We need the plate that lies between a bag-handling robot and the concrete floor. The robot's own foot is a 720 mm square plate, 20 mm thick, centred on the robot's axis, with a round opening of 460 mm in its middle. Twelve M20 anchors come up from the concrete and clamp foot and plate together. From the axis they stand at (±320, ±320), (±320, ±230) and (±230, ±320) mm.

The machine weighs up to 925 kg and its loaded arm tilts it with 3.8 kN m in any direction. Spread that over more floor than the foot covers, but stay within 1,200 by 1,200 mm. People walk and clean round it in a dusty hall. 40 a year.

The plate only has to spread load and pass the anchors, so it is a flat square of S235, laser-cut and painted.

I make it 1,000 mm square. Tilting over one side, the moment then adds 3.8e6 / (1000³ / 6) = 0.023 N/mm2 on the concrete; under the 720 mm foot alone, with its 460 mm opening, it would be 0.068. The plate stands out 140 mm past the foot. At 15 mm thick, that strip sees only some 10 MPa in bending, even with the machine's weight added.

Twelve 22 mm holes pass the M20 anchors with 2 mm of play, because anchors set in concrete are never exactly on their marks. They are cut at the foot's own pattern. The plate's corners have a 5 mm radius and its top edges a 0.5 mm chamfer, since shoes and hands meet them. The underside stays plain.

The model, in OpenSCAD:

```openscad
// Floor plate.

$fn = 96;

FLOOR = 1000;
FLOOR_T = 15;
CORNER_R = 5;
ANCHOR_OUT = 320;
ANCHOR_IN = 230;
EDGE_BREAK = 0.5;  // on the cut edges of plates that a hand meets
CLEAR = 22;  // M20
eps = 0.01;

function grid(dx, dy) = [for (x = [-dx / 2, dx / 2], y = [-dy / 2, dy / 2]) [x, y]];

ANCHORS = concat(
    grid(2 * ANCHOR_OUT, 2 * ANCHOR_OUT),
    grid(2 * ANCHOR_OUT, 2 * ANCHOR_IN),
    grid(2 * ANCHOR_IN, 2 * ANCHOR_OUT)
);

module plate() {
    hull()
        for (p = grid(FLOOR - 2 * CORNER_R, FLOOR - 2 * CORNER_R))
            translate(p) {
                cylinder(r = CORNER_R, h = FLOOR_T - EDGE_BREAK);
                translate([0, 0, FLOOR_T - EDGE_BREAK])
                    cylinder(r1 = CORNER_R, r2 = CORNER_R - EDGE_BREAK, h = EDGE_BREAK);
            }
}

difference() {
    plate();
    for (p = ANCHORS)
        translate([p[0], p[1], -eps])
            cylinder(d = CLEAR, h = FLOOR_T + 2 * eps);
}
```
